Please draw the mount for a depth camera that watches the floor ahead of an indoor robot. Zero is the robot's vertical axis at the top of the neck plate.

The camera is 110 × 22 × 22 mm and weighs 90 g. It looks forward and 20° down. The centre of its back is 125 mm ahead and 41.5 mm up, with two M3 threads 50 mm apart on its long middle line. A plug enters the same face from 38 mm to one side outward.

The neck plate has two M4 threads 50 mm apart, 88 mm ahead. A cable grommet reaches to 64 mm ahead, and frame posts begin 60 mm to each side. The shell's ceiling is 53 mm up.

The view must not shift when the robot crosses door sills. 300 a year.

The angle is what matters, and one bend can hold it. The bracket is 2 mm DC01 sheet, laser cut, bent once and zinc plated; at 300 a year no other tooling pays.

The foot lies flat on the neck plate and ends 78 mm ahead, well clear of the grommet. From the bend the panel rises and leans forward by 20°, flat against the camera's back, so the camera needs no wedge or adjuster. It ends 7 mm above the camera's middle line, under the shell's ceiling.

The width of 70 mm takes both 50 mm screw pairs, with 10 mm from each hole's centre to the edge. It also stops 3 mm short of the plug and passes between the frame posts. Holes are 3.4 mm for the camera and 4.5 mm for the foot. For 90 g, the wide 2 mm panel is stiff.

CAD program (CadQuery, mm):

```python
"""Camera bracket. Heights count from the floor: the neck plate's top is at z = 443. The robot's axis is at x = y = 0, and -y is ahead."""

import math
import cadquery as cq

SHEET = 2  # bent steel brackets; a bend's inside radius is one thickness
PLATE = 4  # deck, upper plates and stop bracket
CLEAR = {2: 2.4, 3: 3.4, 4: 4.5, 5: 5.5, 6: 6.6, 10: 10.5}  # clearance holes
DECK_Z = 231
WAIST_STANDOFF = 30
LOWER_UPRIGHT = 170
CAMERA = (110, 22, 22)
CAMERA_FACE = (-146, 477)
CAMERA_DIP = 20
CAMERA_SCREWS, CAMERA_FOOT, CAMERA_FOOT_SCREW, CAMERA_BRACKET_W = 50, -78, (25, -88), 70
DECK_TOP = DECK_Z + PLATE
WAIST_Z = DECK_TOP + WAIST_STANDOFF
WAIST_TOP = WAIST_Z + PLATE
NECK_PLATE_Z = WAIST_TOP + LOWER_UPRIGHT
NECK_PLATE_TOP = NECK_PLATE_Z + PLATE


def tan(degrees):
    return math.tan(math.radians(degrees))


def pair(x, y=0, centre=(0, 0)):
    return [(centre[0] + i * x, centre[1] + y) for i in (1, -1)]


CAMERA_AT = cq.Location((0, *CAMERA_FACE), (90 + CAMERA_DIP, 0, 0)) * cq.Location((0, 0, -CAMERA[2]))
MID = SHEET / 2
CAMERA_TIP, CAMERA_LEVEL = (CAMERA_AT * cq.Location((0, 7, -MID))).toTuple()[0], NECK_PLATE_TOP + MID

# The section of the bent bracket about its middle line
tip_y, tip_z = CAMERA_TIP[1:]
bend_y = tip_y + (tip_z - CAMERA_LEVEL) * tan(CAMERA_DIP)
across_y, across_z = MID * math.cos(math.radians(CAMERA_DIP)), MID * math.sin(math.radians(CAMERA_DIP))
mitre = MID * tan(45 - CAMERA_DIP / 2)
inside = (bend_y + mitre, CAMERA_LEVEL + MID)
outside = (bend_y - mitre, CAMERA_LEVEL - MID)

bracket = (
    cq.Workplane("YZ")
    .polyline([
        (tip_y - across_y, tip_z - across_z),
        outside,
        (CAMERA_FOOT, CAMERA_LEVEL - MID),
        (CAMERA_FOOT, CAMERA_LEVEL + MID),
        inside,
        (tip_y + across_y, tip_z + across_z),
    ])
    .close()
    .extrude(CAMERA_BRACKET_W / 2, both=True)
)
bracket = bracket.edges(cq.selectors.NearestToPointSelector((0, *inside))).fillet(SHEET)
bracket = bracket.edges(cq.selectors.NearestToPointSelector((0, *outside))).fillet(2 * SHEET)

camera_holes = (
    cq.Workplane(cq.Plane(CAMERA_AT))
    .workplane(offset=-MID)
    .pushPoints(pair(CAMERA_SCREWS / 2))
    .circle(CLEAR[3] / 2)
    .extrude(SHEET, both=True)
)
foot_holes = (
    cq.Workplane("XY", origin=(0, 0, CAMERA_LEVEL))
    .pushPoints(pair(*CAMERA_FOOT_SCREW))
    .circle(CLEAR[4] / 2)
    .extrude(SHEET, both=True)
)

result = bracket.cut(camera_holes).cut(foot_holes)
```
